The bell is the rotating top of a drone's outrunner motor. It joins magnet ring, shaft and propeller hub.

Heights are from the motor's mounting face.

- Magnet ring: 91 mm outside, top edge at 32 mm, bonded in. Its magnets run 0.5 mm from the stator.
- Windings below: 79.4 mm across, top at 34 mm.
- Shaft: 12.03 mm where it is pressed in; its head rests on the bell at 41.5 mm.
- A wave washer, 1 mm high when loaded, lies between the bearing's top at 31 mm and the bell.
- Propeller hub: sits at 41.5 mm. Four M4 screws on a 23 mm circle, at 45° to the hub's length, and a 3 mm drive pin on the same circle, square to that length.
- Torque 5 N m, thrust 150 N, 3,900 rpm.
- Cooling air rises through the windings and must get out at the top.
- No wider than the motor's 95 mm base.
- Yearly need: 600.

A 0.5 mm air gap decides how this is made. The seats for ring and shaft must share one axis, so both are turned in a single chucking from 6061-T6 bar. The mill then adds vents and holes.

The ring's seat is 91.05 mm, with a shoulder at 32 mm that sets its height. The shaft's bore is 12 mm, a 0.03 mm press fit. A 34 mm boss from 32 to 41.5 mm carries bore, screws and pin, and its lower face leaves the wave washer its 1 mm. Thrust passes from hub to shaft through this boss, so the web round it can be thin: 2 mm, with its underside at 35 mm, 1 mm above the windings.

Six 20 mm vents open 1,880 mm² for air and leave spokes 10 mm wide. At 5 N m each spoke carries 5 / 0.03 / 6 = 28 N. The drive pin takes 5 / 0.0115 = 435 N, which spares the screws from shear.

The part in build123d (millimetres):

```python
"""Motor bell."""

from math import cos, radians, sin
from build123d import *

ARM_ANGLES = (225, 315, 45, 135)  # of the four hub screws, from the hub's length
LEAD_IN = 0.4
MOTOR_D = 95
BEARING_BORE = 12
RING_D = 91
RING_TOP = 32
BELL_Z, BELL_UNDER, BELL_TOP, BELL_ROOM_D, BELL_BOSS_D, BELL_BOSS_Z, BELL_SEAT, VENT_D, VENT_R, VENTS = 26, 35, 37, 84, 34, 32, 41.5, 20, 30, 6
HUB_BOLT_R = 11.5
DOWEL_D = 3


def polar(r, angle):
    return r * cos(radians(angle)), r * sin(radians(angle))


def turned(*profile):
    """A solid of revolution about z, through diameters and heights."""
    with BuildPart() as part:
        with BuildSketch(Plane.XZ):
            with BuildLine():
                Polyline([(d / 2, z) for d, z in profile], close=True)
            make_face()
        revolve(axis=Axis.Z)
    return part.part


HUB_BOLTS, DOWEL_AT = [polar(HUB_BOLT_R, a) for a in ARM_ANGLES], (0, HUB_BOLT_R)
RING_SEAT = RING_D + 0.05

with BuildPart() as part:
    add(turned((RING_SEAT + 2 * LEAD_IN, BELL_Z), (MOTOR_D, BELL_Z), (MOTOR_D, BELL_TOP - 1.5), (MOTOR_D - 3, BELL_TOP), (BELL_BOSS_D, BELL_TOP), (BELL_BOSS_D, BELL_SEAT),
               (BEARING_BORE + 2 * LEAD_IN, BELL_SEAT), (BEARING_BORE, BELL_SEAT - LEAD_IN), (BEARING_BORE, BELL_BOSS_Z), (BELL_BOSS_D, BELL_BOSS_Z), (BELL_BOSS_D, BELL_UNDER),
               (BELL_ROOM_D, BELL_UNDER), (BELL_ROOM_D, RING_TOP), (RING_SEAT, RING_TOP), (RING_SEAT, BELL_Z + LEAD_IN)))
    with Locations((0, 0, BELL_SEAT)):
        with PolarLocations(VENT_R, VENTS):
            Hole(VENT_D / 2)
        with Locations(*HUB_BOLTS):
            Hole(2)
        with Locations(DOWEL_AT):
            Hole(DOWEL_D / 2)

result = part.part
```
